- A pair of these lifts table tennis balls (40 mm) from the floor to the foot of a ramp, in a small rover.
- Datum: z = 0 on the floor, x = 0 in the rover's middle, y = 0 at the axis of the last pair of rollers, which push the ball to the rear. They grip it until its centre is at y = 14.7 mm.
- The ramp's underside is at z = 19 mm, with sockets for 4.8 mm studs at x = 12, y = 44 and 52 mm. The ramp starts at y = 40 mm.
- A beam beside the prong, with its face at x = 8 mm, has a hole for a 4.8 mm snap pin at y = 48, z = 12 mm.
- From y = 40 to 56 mm the prong stands in a slot of the floor, from x = 8 to 16 mm.
- Floor joints are up to 1 mm high.
- Load: 2.5 N from a wedged ball on the tip, 0.6 of it to the rear and 0.8 down.
- Needed: two a year, mirrored in place; fitted by hand.

The ball must meet the prong while the rollers still push it, so the tip is at y = 8 mm. From there the top rises at 22 degrees and reaches the ramp's foot at y = 40 mm. The underside runs 3 mm above the floor, clear of the joints, and the nose is 3.0 mm high. Each prong is 7.8 mm wide, so the pair leaves a gap of 16.2 mm in which the ball centres itself.

Two studs at the rear go up into the ramp, and a pin holds the side. The prong has three holes, 8 mm apart and 9.0 mm above its base; the rear one takes the pin.

It is printed in resin with the studs up, hollow underneath, with side walls of 1.5 mm, and the holes are reamed to 4.9 mm. The load's downward part is 2.0 N. Ten millimetres behind it, that gives 20 N mm on a section of about 34 mm³, or 0.6 MPa.

The part in OpenSCAD (millimetres):

```openscad
// Prong. The standard long slope: it falls toward -X from its two studs, and has three holes in line with those of a beam.
//
// X here runs along the brief's y. The origin is the middle of the underside, at the brief's x = 12, y = 32, z = 3 mm (x = -12 for the other prong).

$fn = 96;
eps = 0.01;

PITCH = 8;
PLATE = 3.2;
GAP = 0.2;  // between neighbours
WIDTH = PITCH - GAP;
GRIP = 0.08;  // of the studs, which have no barb, as they must part by hand
SOCKET = 4.8;
STUD_D = SOCKET + GRIP;
STUD_H = 1.7;
STUD_BORE = 3;
LEAD_IN = 0.3;
ROOF = 1;
HOLE_D = 4.9;
HOLE_Z = 5.8;
COUNTERBORE_D = 6.2;
COUNTERBORE_H = 0.8;
SLEEVE_D = 6.8;
PRONG_TIP = 8;
// the standard long slope with three holes
PRONG_STUDS = 6;
PRONG_NOSE = 3;
PRONG_H = 5 * PLATE;
PRONG_HOLES = [32, 40, 48];
PRONG_END = PRONG_TIP + PRONG_STUDS * PITCH;
THROAT = 40;

middle = (PRONG_TIP + PRONG_END) / 2;
end = PRONG_END - middle - GAP / 2;
ridge = THROAT - middle;

module stud() {
    inner = STUD_BORE / 2;
    rotate_extrude()
        polygon([
            [inner, -eps],
            [STUD_D / 2, -eps],
            [STUD_D / 2, STUD_H - LEAD_IN],
            [STUD_D / 2 - LEAD_IN, STUD_H],
            [inner, STUD_H]
        ]);
}

// The standard hole along Z, with a counterbore at each end.
module pin_hole(length = WIDTH) {
    cylinder(d = HOLE_D, h = length + 2 * GAP, center = true);
    for (side = [0, 1])
        mirror([0, 0, side])
            translate([0, 0, length / 2 - COUNTERBORE_H])
                cylinder(d = COUNTERBORE_D, h = COUNTERBORE_H + GAP);
}

// Extrudes an outline of (x, z) points to both sides of the XZ plane.
module across(width) {
    rotate([90, 0, 0])
        linear_extrude(width, center = true)
            children();
}

// The outline of the wall round a cross hole, which hangs from the roof.
module sleeve(top) {
    translate([0, HOLE_Z])
        circle(d = SLEEVE_D);
    translate([-SLEEVE_D / 2, HOLE_Z])
        square([SLEEVE_D, top - HOLE_Z]);
}

// The outline of all that lies below the slope, lowered by drop.
module below(drop, floor = 0) {
    polygon([
        [-end, floor],
        [end, floor],
        [end, PRONG_H - drop],
        [ridge, PRONG_H - drop],
        [-end, PRONG_NOSE - drop]
    ]);
}

// The room under the slope, whose walls grip the studs.
module underside() {
    length = (PRONG_STUDS - 1) * PITCH + SOCKET;
    across(SOCKET)
        intersection() {
            below(ROOF + GAP, floor = -eps);
            translate([-length / 2, -1])
                square([length, PRONG_H + 1]);
        }
}

module sleeves() {
    across(SOCKET + 2 * GAP)
        intersection() {
            for (y = PRONG_HOLES)
                translate([y - middle, PLATE])
                    sleeve(PRONG_H);
            below(ROOF / 2);
        }
}

difference() {
    union() {
        difference() {
            across(WIDTH) below(0);
            underside();
        }
        sleeves();
    }
    for (y = PRONG_HOLES)
        translate([y - middle, 0, PLATE + HOLE_Z])
            rotate([90, 0, 0])
                pin_hole();
}

for (side = [-1, 1])
    translate([ridge + PITCH + side * PITCH / 2, 0, PRONG_H])
        stud();
```
